Design the axle of a driven wheel that overhangs its frame. Places are x from the frame's middle, in millimetres, positive toward the gear.

- Wheel bearing, bore 20: x -75 to -66. Its inner ring is 25.8 across and stops against the axle on the gear side; the shield outside that stands still.
- Far bearing, bore 17: x 69 to 76. A loose spacer fills x 65 to 69.
- Gear, bore 17: x 37 to 65, with a 5 x 5 x 25 key.
- Wheel hub, bore 17: x -147 to -98.5, with the same key. It is pulled against the axle by an M8 screw and a washer that bears on the hub at x -147.

The worst load is 669 N across the axle at x -158.5, with 39 N m of torque and 1.38 kN from the gear's teeth at x 57.5. Both bearings are pressed on. It works in dry dust.

Bending sets the diameters. The moment at the wheel bearing is 669 x 88 = 59 N m. Just inside it the axle is 18.5 mm and sees about 87 MPa; at the hub's keyseat, 17 mm, it sees about 92. Stainless 420 carries this unhardened.

The wheel bearing stops on a 25 mm step, which touches only the inner ring. Half a millimetre on, the axle flares to 29 mm and runs down to the span in a 15 mm radius, so the thinner span does not start at a sharp corner.

The inside corners at x -98.5, -66 and 37, where the hub, the wheel bearing and the gear stop, have a 0.3 mm radius. The axle turns under its load and sees up to 84 MPa there (669 x 60 = 40 N m on 17 mm), so a crack could start in a sharp corner. The chamfers on the hub, the ring and the gear clear the radius.

The journals are 0.005 mm over the bearings' bores and ground in one holding. The gear's seat is ground in one with the far journal. Outside the wheel bearing the axle is 19.96 mm, so the ring slides over it to its journal.

The axle ends at x -146, 1 mm short of the washer, so the screw pulls on the hub. It is turned from both ends, then the two keyseats are milled.

The part in CadQuery (millimetres):

```python
"""Axle. It is built along z, which is the brief's x; the keyseats face the program's +x."""

from math import sqrt
import cadquery as cq

PITCH = {2.5: 0.45, 3: 0.5, 4: 0.7, 5: 0.8, 8: 1.25, 12: 1.75, 16: 1.5}  # M16 is fine pitch
SLIP = 0.02  # play where a hub or a plate slides on
TIGHT = 0.02  # interference where a key, dowel or gear is pressed
JOURNAL_TIGHT = 0.005  # each journal is over its bearing's bore by this, the middle of k5
LEAD_IN = 0.4
WHEEL_BEARING = (20, 37, 9, 40, 2)  # bore, outside, width, flange, flange width
AXLE_BEARING = (17, 30, 7, 32.5, 1.5)
BIG_KEY = (5, 25, 3, 2.3)  # DIN 6885 A: width, length, depth in the shaft, in the hub
OUTER_X = 76
PLATE_THICK = 8
THICK_X = OUTER_X - PLATE_THICK
PASSING_PLAY = 0.04
SHOULDER_RADIUS = 0.3  # where the hub, the wheel bearing and the gear stop; their chamfers clear it
FINAL_GEAR_X = 37
FINAL_GEAR_FACE = 15
FINAL_HUB_LENGTH = 13
FINAL_GEAR_END = FINAL_GEAR_X + FINAL_HUB_LENGTH + FINAL_GEAR_FACE
AXLE_D, AXLE_SPAN, AXLE_SEAT = WHEEL_BEARING[0], 18.5, AXLE_BEARING[0]
FLARE_X = -THICK_X + WHEEL_BEARING[4]
FLARE_D, FLARE_STEP_D, FLARE_STEP, FLARE_LAND, FLARE_RADIUS = 29, 25, 0.5, 1, 15
FLARE_LENGTH = sqrt(FLARE_RADIUS**2 - (FLARE_RADIUS - (FLARE_D - AXLE_SPAN) / 2) ** 2)
AXLE_START, AXLE_SCREW, AXLE_THREAD = -146, 8, 16  # tighten to 12 N m only, with thread locker: the hub bears on a narrow shoulder
HUB_X = -98.5
HUB_KEY_X = -114


def drill_depth(d, thread):
    return thread + 2 * PITCH[d]


def step_root(part, d, z):
    """The inside corner where a diameter meets a shoulder."""
    return part.edges("%CIRCLE").filter(lambda edge: abs(edge.radius() - d / 2) < 0.01 and abs(edge.Center().z - z) < 0.01)


WHEEL_JOURNAL, AXLE_JOURNAL = (bearing[0] + JOURNAL_TIGHT for bearing in (WHEEL_BEARING, AXLE_BEARING))
FINAL_KEY_X = (FINAL_GEAR_X + FINAL_GEAR_END) / 2

hub, r, span, seat, e = (AXLE_SEAT - SLIP) / 2, WHEEL_JOURNAL / 2, AXLE_SPAN / 2, AXLE_JOURNAL / 2, LEAD_IN
land, passing = FLARE_X + FLARE_STEP + FLARE_LAND, (AXLE_D - PASSING_PLAY) / 2
axle = (
    cq.Workplane("XZ")
    .moveTo(0, OUTER_X)
    .lineTo(seat - e, OUTER_X)
    .lineTo(seat, OUTER_X - e)
    .lineTo(seat, FINAL_GEAR_X)
    .lineTo(span, FINAL_GEAR_X)
    .lineTo(span, land + FLARE_LENGTH)
    .tangentArcPoint((FLARE_D / 2, land), relative=False)
    .lineTo(FLARE_D / 2, FLARE_X + FLARE_STEP)
    .lineTo(FLARE_STEP_D / 2, FLARE_X + FLARE_STEP)
    .lineTo(FLARE_STEP_D / 2, FLARE_X)
    .lineTo(r, FLARE_X)
    .lineTo(r, -OUTER_X)
    .lineTo(passing, -OUTER_X)
    .lineTo(passing, HUB_X + e)
    .lineTo(passing - e, HUB_X)
    .lineTo(hub, HUB_X)
    .lineTo(hub, AXLE_START + e)
    .lineTo(hub - e, AXLE_START)
    .lineTo(0, AXLE_START)
    .close()
    .revolve(360, (0, 0), (0, 1))
)
for d, z in ((2 * hub, HUB_X), (WHEEL_JOURNAL, FLARE_X), (AXLE_JOURNAL, FINAL_GEAR_X)):
    axle = step_root(axle, d, z).fillet(SHOULDER_RADIUS)

keyseats = (
    cq.Workplane("YZ", origin=(AXLE_SEAT / 2 - BIG_KEY[2], 0, 0))
    .pushPoints([(0, HUB_KEY_X), (0, FINAL_KEY_X)])
    .slot2D(BIG_KEY[1], BIG_KEY[0] - TIGHT, 90)
    .extrude(BIG_KEY[0])
)
end = cq.Workplane("XY", origin=(0, 0, AXLE_START))
thread = end.circle(AXLE_SCREW / 2).extrude(AXLE_THREAD)
drill = (
    cq.Workplane("XY", origin=(0, 0, AXLE_START))
    .circle((AXLE_SCREW - PITCH[AXLE_SCREW]) / 2)
    .extrude(drill_depth(AXLE_SCREW, AXLE_THREAD))
)

result = axle.cut(keyseats).cut(thread).cut(drill)
```
